The stator of a six-pole servo motor is a stack of 80 identical sheets, 40 mm long, welded along its outside. At 1,500 motors a year that makes 120,000 sheets.

From the shaft axis outward: the rotor measures 25 mm across and needs 0.5 mm of air all round. The stack is shrunk into an aluminium housing with a 46 mm bore, which must still grip at 100 °C; the weld must not touch that bore. Nine coils, one to a tooth, each have 100 turns of 0.335 mm wire. They are laid in by a needle through the slot's opening, which must be 2 mm wide. Behind the opening, 0.2 mm insulation and a 5 mm wide wedge close the slot.

The motor gives 0.4 N m continuous and 1.6 N m peak at up to 6,000 rpm.

Six poles at 6,000 rpm mean 300 Hz in the iron, so I use 0.5 mm electrical sheet. At 120,000 a year a progressive die is the clear choice.

The bore is 26 mm. The outside is 46.08 mm, which leaves 0.08 mm of grip. Heating to 100 °C takes about 46 × 11.5e-6 × 80 = 0.04 mm of it.

The teeth are 4.2 mm wide with parallel sides, so the flux density stays even along them and the slot widens outward for copper. With nine teeth and six poles the yoke carries about 0.58 of a tooth's flux. That asks for 2.4 mm. It has 2.6 behind the middle of each slot, but only 2.3 near the slot's corners, because the floor is flat. There the flux density is about 4% above the teeth's, which costs little over so short a length.

The slots run from 14 to 20.4 mm from the axis, measured along their middle, with rounded corners for the insulation. Three notches of 0.8 mm radius in the rim keep the weld beads below the shrink surface. They lie behind teeth, where the yoke's flux divides.

The model, in CadQuery:

```python
"""Stator lamination. A tooth lies on +X."""

import math
import cadquery as cq

STATOR_BORE = 46
SLOTS = 9
SHEET_T = 0.5
SHRINK_FIT, GAP_D = 0.08, 26  # still 0.04 tight at 100 C; even 0.02 would hold 40 N m
TOOTH_W, SLOT_MOUTH, SLOT_TOP, SLOT_FLOOR = 4.2, 2, 14, 20.4  # top and floor from the axis
SLOT_TOP_R, SLOT_FLOOR_R = 0.4, 1.2  # the slot's corners
WELD_NOTCHES, WELD_NOTCH_D = 3, 1.6
LINER_T = 0.2
WEDGE_T = 0.5
SLOT_PITCH = 360 / SLOTS
SLOT_HALF = math.radians(SLOT_PITCH / 2)
COIL_FROM = SLOT_TOP + LINER_T + WEDGE_T  # the wedge's back, from the axis


def flank(along, inset=0.0):
    """Half the slot's width at that distance from the axis."""
    return along * math.tan(SLOT_HALF) - (TOOTH_W / 2 + inset) / math.cos(SLOT_HALF)


def slot_outline(inset=0.0):
    """A slot on +X, between teeth with parallel sides."""
    top, floor = SLOT_TOP + inset, SLOT_FLOOR - inset
    return (
        cq.Workplane("XY")
        .polyline([
            (top, -flank(top, inset)),
            (floor, -flank(floor, inset)),
            (floor, flank(floor, inset)),
            (top, flank(top, inset)),
        ])
        .close()
        .extrude(SHEET_T)
        .edges("|Z").edges("<X").fillet(SLOT_TOP_R - inset)
        .edges("|Z").edges(">X").fillet(SLOT_FLOOR_R - inset)
    )


def slot_mouth():
    return cq.Workplane("XY", origin=(GAP_D / 4, 0, 0)).box(
        COIL_FROM - GAP_D / 4, SLOT_MOUTH, SHEET_T, centered=(False, True, False)
    )


sheet = (
    cq.Workplane("XY")
    .circle((STATOR_BORE + SHRINK_FIT) / 2)
    .circle(GAP_D / 2)
    .extrude(SHEET_T)
)

slot = slot_outline().union(slot_mouth())
for i in range(SLOTS):
    sheet = sheet.cut(slot.rotate((0, 0, 0), (0, 0, 1), (i + 0.5) * SLOT_PITCH))

notches = (
    cq.Workplane("XY")
    .polarArray(STATOR_BORE / 2, SLOT_PITCH, 360, WELD_NOTCHES)
    .circle(WELD_NOTCH_D / 2)
    .extrude(SHEET_T)
)

result = sheet.cut(notches)
```
